A levelling rod on a palletizing robot rocks on a pin that stands out from a cast iron lug. Positions run outward from the lug's face.

- Lug: a 50 mm bore, 44 mm deep, with a hole for an M12 screw through its floor.
- Rod's eye: from 4 to 74 mm. At each end it holds a lip seal for a 62 mm track, 8 mm wide, and behind it a tapered roller bearing of 50 mm bore.
- Outside the outer bearing sit a loose spacer that ends at 78 mm, a shim of about 1 mm on the pin's end, and a cover drawn on by an M12 screw. The shim sets the bearings' preload.
- In a hard stop the rod pulls with 40 kN across the pin.
- One per robot, 200 a year.

The load acts in the middle of the eye, 39 mm from the lug. It bends the pin with 40 × 39 = 1560 N m, which at 50 mm diameter is 127 MPa. Tempered 42CrMo4 takes that with a wide margin.

The pin must sit tight in the lug without disturbing the bearings. I make its foot 0.07 mm oversize and press it in until a collar lands on the lug's face. The fit grips with about 93 MPa on 6500 mm², which at a friction of 0.12 takes some 70 kN to move. That is more than an M12 screw should pull, so the press must seat the collar, and the screw from behind only holds it there. The foot is 43 mm long, 1 mm short of the bore's floor, so the collar seats first.

That collar has two more jobs. At 62 mm across and 12 mm long, it is the inner seal's track and the shoulder for the inner bearing.

The outer end stops at 77 mm, which leaves room for the shim. Both ends are tapped M12. All of it is round, so it is turned from bar and blackened.

The part in build123d (millimetres):

```python
"""Lug pin."""

from collections import namedtuple
from build123d import *

LEVEL_FOOT = (300, 370)
LEVEL_LUG = (235, 296)
PIN_D = 50
PIVOT_SEAL_W = 8
PIN_PRESS = 0.07  # an overhung pin is pressed into its boss until its collar seats, and a screw holds it there
SPACER_D, EYE_GAP, SHIM_T = 62, 4, 1  # the shim at the pin's end is chosen to set the bearings' preload
LEAD_IN = 0.8
FIT = 0.04  # the play of a locating fit
WAYS = {"+X": (1, 0, 0), "-X": (-1, 0, 0), "+Y": (0, 1, 0), "-Y": (0, -1, 0), "+Z": (0, 0, 1), "-Z": (0, 0, -1)}
G14, G38, G12 = 13.16, 16.66, 20.96  # pipe threads G1/4, G3/8 and G1/2
PITCH = {3: 0.5, 4: 0.7, 5: 0.8, 6: 1, 8: 1.25, 10: 1.5, 12: 1.75, 16: 2, 20: 2.5, 24: 3, G14: 1.337, G38: 1.337, G12: 1.814}
TAP_DRILL = {3: 2.5, 4: 3.3, 5: 4.2, 6: 5, 8: 6.8, 10: 8.5, 12: 10.2, 16: 14, 20: 17.5, 24: 21, G14: 11.8, G12: 19}
CENTRE = [(0, 0)]
Cut = namedtuple("Cut", "kind spots d depth extra")
Round = namedtuple("Round", "outer inner cuts fillets", defaults=([], [], []))  # a turned piece: fillets are (r, z, radius) at the feet of shoulders


def on(way, level, points=CENTRE):
    """Spots on the face at this level that looks this way; points are the other two coordinates, in the order x, y, z."""
    k = "XYZ".index(way[1])
    return [(Vector(*p[:k], level, *p[k:]), Vector(WAYS[way])) for p in points]


def tapped(spots, d, depth):
    return Cut("tap", spots, d, depth, depth + 3 * PITCH[d])


def half_section(profile):
    return Face(Wire.make_polygon([(r, 0, z) for r, z in profile]))


def turned(profile, at=(0, 0)):
    return Pos(*at) * Solid.revolve(half_section(profile), 360, Axis.Z)


def steps(z, *lengths, edge=LEAD_IN, inside=False):
    """The outline (r, z) of a turned piece from z upward through (diameter, to z) pairs; edges that lead in are chamfered, those of grooves are not."""
    way, points = -1 if inside else 1, []
    size = [-1e9, *(way * d for d, _ in lengths), -1e9]
    groove = [0 < k < len(size) - 1 and size[k] < min(size[k - 1], size[k + 1]) for k in range(len(size))]
    for k, (d, top) in enumerate(lengths, 1):
        low, high = (edge * (size[k] > size[n] and not groove[n]) for n in (k - 1, k + 1))
        points += [(d / 2 - way * low, z)] * bool(low) + [(d / 2, z + low), (d / 2, top - high)] + [(d / 2 - way * high, top)] * bool(high)
        z = top
    return points


def lathe_section(shape):
    section = half_section(shape.outer + (shape.inner[::-1] or [(0, shape.outer[-1][1]), (0, shape.outer[0][1])]))
    for r, z, radius in shape.fillets:
        section = section.fillet_2d(radius, section.vertices().sort_by_distance((r, 0, z))[:1])
    return section


def cutters(cut):
    """What one machined feature takes away, at each of its spots."""
    r, z = cut.d / 2, -cut.depth
    core = TAP_DRILL.get(cut.d, 0) / 2
    profile = {
        "face": [(r, 0), (r, -z), (0, -z)],
        "seat": [(r + LEAD_IN, 0), (r, -LEAD_IN), (r, z), (0, z)],
        "tap": [(r, 0), (r, z), (core, z), (core, -cut.extra), (0, -cut.extra)],
        "sink": [(r, 0), (0, z)],
        "drill": [(r, 0), (r, z), (0, z - cut.extra)],
    }.get(cut.kind, [(r, 0), (r, z), (0, z)])
    tool = turned([(r - LEAD_IN, 0), (cut.extra / 2, 0), (cut.extra / 2, z), (r, z), (r, -LEAD_IN)] if cut.kind == "spigot" else [(0, 0), *profile])
    return [Plane(origin=point, z_dir=way) * tool for point, way in cut.spots]


def machine(cuts):
    if cuts:
        add([tool for cut in cuts for tool in cutters(cut)], mode=Mode.SUBTRACT)


LUG_FLOOR_X = LEVEL_LUG[1] - 44  # of the bore for the levelling rod's pin


def collar_pin(boss_span, eye_span):
    """Z = 0 is the boss's face. The pin ends 1 short of the floor of the boss's bore; its collar is the inner seal's track, and the inner cone's shoulder."""
    foot, tip = 1 + boss_span[0] - boss_span[1], eye_span[1] - eye_span[0] + 2 * EYE_GAP - SHIM_T
    return Round(steps(foot, (PIN_D + PIN_PRESS, 0), (SPACER_D - FIT, EYE_GAP + PIVOT_SEAL_W), (PIN_D, tip), edge=1), [], [tapped(on("-Z", foot) + on("+Z", tip), 12, 24)])


LUG_PIN = collar_pin((LUG_FLOOR_X, LEVEL_LUG[1]), LEVEL_FOOT)
shape = LUG_PIN

with BuildPart() as piece:
    revolve(lathe_section(shape), Axis.Z)
    machine(shape.cuts)

result = piece.part
```
